On a small robot, four screws hold each plastic wheel to its metal hub. This part lies under the screw heads and keeps them from sinking into the plastic. Datum: wheel axis and the outer face of the wheel's web.

- Web: acetal, 2.5 mm thick, with a flat floor 34 mm across.
- Hub pilot: 9.92 mm in diameter, standing 2 mm out of the web.
- Screws: four M3 × 8 with 5.7 mm heads, on a 16 mm circle. The hub's threads begin behind the web, and each screw needs at least 4 mm of thread.
- Drive torque 0.13 N m, reversing; wheel load 5.8 N.
- In plain view on the wheel, indoors.
- 100 a year.

Acetal creeps under small screw heads, so one ring joins all four. Four bare heads would press on about 66 mm² of plastic; the ring presses on about 333 mm², five times as much.

The screws leave 8 - 2.5 - 4 = 1.5 mm at most for thickness. At 1 mm they keep 4.5 mm of thread. A flat part with five round holes suits laser cutting from brass sheet, which needs no coating indoors. Tumbling takes off the burrs.

The outside is 24 mm, which leaves 2.3 mm of metal beyond the 3.4 mm screw holes and sits well inside the 34 mm floor. The 10.3 mm bore clears the pilot, so the pilot centres only the wheel and the ring follows the screws.

The part in CadQuery (millimetres):

```python
"""Clamp ring."""

import math
import cadquery as cq

M3_CLEAR = 3.4
HUB_PCD, HUB_SCREWS = 16, 4
RING_D, RING_T, RING_BORE = 24, 1, 10.3
HUB_HOLES = [(HUB_PCD / 2 * math.cos(a), HUB_PCD / 2 * math.sin(a)) for a in (math.radians(45 + 360 * k / HUB_SCREWS) for k in range(HUB_SCREWS))]

result = (
    cq.Workplane("XY")
    .circle(RING_D / 2)
    .circle(RING_BORE / 2)
    .pushPoints(HUB_HOLES)
    .circle(M3_CLEAR / 2)
    .extrude(RING_T)
)
```
